A work lamp on a remote-controlled vehicle needs a housing that holds it, lets its tilt be set, and keeps its light out of the cameras above. Two a year.

Datum: the tilt axis, which runs across the lamp; forward is the way it shines.
- One M8 bolt on the tilt axis passes through the housing into the end of a round bar, and clamps it at any angle. A spacer tube 67 mm long and 14 mm across stands between the sides.
- The lamp insert is 67 mm wide and reaches from 14 to 74 mm ahead of the axis and from 33 below to 30 above it. Each side has two M4 threads, 30 and 60 mm ahead and 12 mm below the axis.
- The lamp is fitted and changed from below. It takes 55 W.
- The insert weighs 0.16 kg. Air is dry and dusty.

Nothing heavy hangs here, so a folded sheet does it: 5052-H32, 1.5 mm thick, which bends at an inside radius of 1.5 mm without cracking. The outline and all holes are cut by laser in the flat, then three flanges are folded down.

The tray is 70 mm wide, which leaves 67 mm between its sides for insert and spacer. It is 68 mm high and open below, so the lamp goes in from there.

The top runs about 45 mm past the mouth as a visor, between the lamp and the cameras. Its sides taper from 20 to 10 mm deep, which stiffens the visor. They end 14 to 24 mm above the tilt axis, so sideways they shade only the top of the beam.

A 9 mm hole in each side takes the M8 bolt. Tightened against the spacer tube, it clamps the tilt without squeezing the sides together. Two 4.5 mm holes a side take the lamp's screws.

The part in FreeCAD (millimetres):

```python
"""Lamp hood. x the way it shines, z up from the tray's top; the visor lies ahead of the box. The tilt axis lies at x = -22.5, z = -34."""

import math

import FreeCAD as App
import Part
from FreeCAD import Vector

M4_CLEAR = 4.5
RELIEF = 0.5  # at the ends of a bend
HOOD = (158, 70, 68)
VISOR = 45
HOOD_T = 1.5
LAMP_SCREWS = (30, 60)
Y = Vector(0, 1, 0)
Z = Vector(0, 0, 1)


def outline(*corners):
    """A polygon."""
    return Part.Face(Part.makePolygon([*corners, corners[0]]))


def drill(shape, spots, way, d, depth):
    return shape.cut([Part.makeCylinder(d / 2, depth, p, way) for p in spots])


def fold(length, width, t, flanges):
    """A sheet tray, top at z = 0 and flanges down, bent at an inside radius of t.
    flanges: for a side (degrees about Z) the corners of its flat part, as (along the bend, below the top)."""
    slab = Part.makeBox(length - 4 * t, width - 4 * t, t, Vector(2 * t - length / 2, 2 * t - width / 2, -t))
    parts = []
    for side, corners in flanges.items():
        out, span = (length / 2, width) if side % 180 == 0 else (width / 2, length)
        half = span / 2 - 2 * t - RELIEF

        def at(r, angle):
            """A point of the bend's section, about the bend's axis."""
            a = math.radians(angle)
            return Vector(out - 2 * t + r * math.cos(a), -half, -2 * t + r * math.sin(a))

        bend = Part.Wire([
            Part.Arc(at(2 * t, 90), at(2 * t, 45), at(2 * t, 0)).toShape(),
            Part.LineSegment(at(2 * t, 0), at(t, 0)).toShape(),
            Part.Arc(at(t, 0), at(t, 45), at(t, 90)).toShape(),
            Part.LineSegment(at(t, 90), at(2 * t, 90)).toShape(),
        ])
        flat = outline(*[Vector(out - t, s, -h) for s, h in corners])
        for part in (Part.Face(bend).extrude(Y * (2 * half)), flat.extrude(Vector(t, 0, 0))):
            parts.append(part.rotated(Vector(0, 0, 0), Z, side))
    return slab.multiFuse(parts).removeSplitter()


def flange(span, t, depth):
    """A square flange for fold()."""
    half, top = span / 2 - 2 * t - RELIEF, 2 * t
    return [(half, top), (half, depth), (-half, depth), (-half, top)]


(long, wide, high), t = HOOD, HOOD_T
half = (long + VISOR) / 2 - 2 * t - RELIEF
pivot, mouth = -VISOR / 2, half - VISOR
cheek = [(-half, 2 * t), (half, 2 * t), (half, 10), (mouth, 20), (mouth, high), (-half, high)]
hood = fold(long + VISOR, wide, t, {270: cheek, 90: [(-s, h) for s, h in cheek], 180: flange(wide, t, high)})
hood = drill(hood, [Vector(pivot, wide / 2, -high / 2)], -Y, 9, wide)
hood = drill(hood, [Vector(pivot + x, wide / 2, -high / 2 - 12) for x in LAMP_SCREWS], -Y, M4_CLEAR, wide)

result = hood
Part.show(result)
```
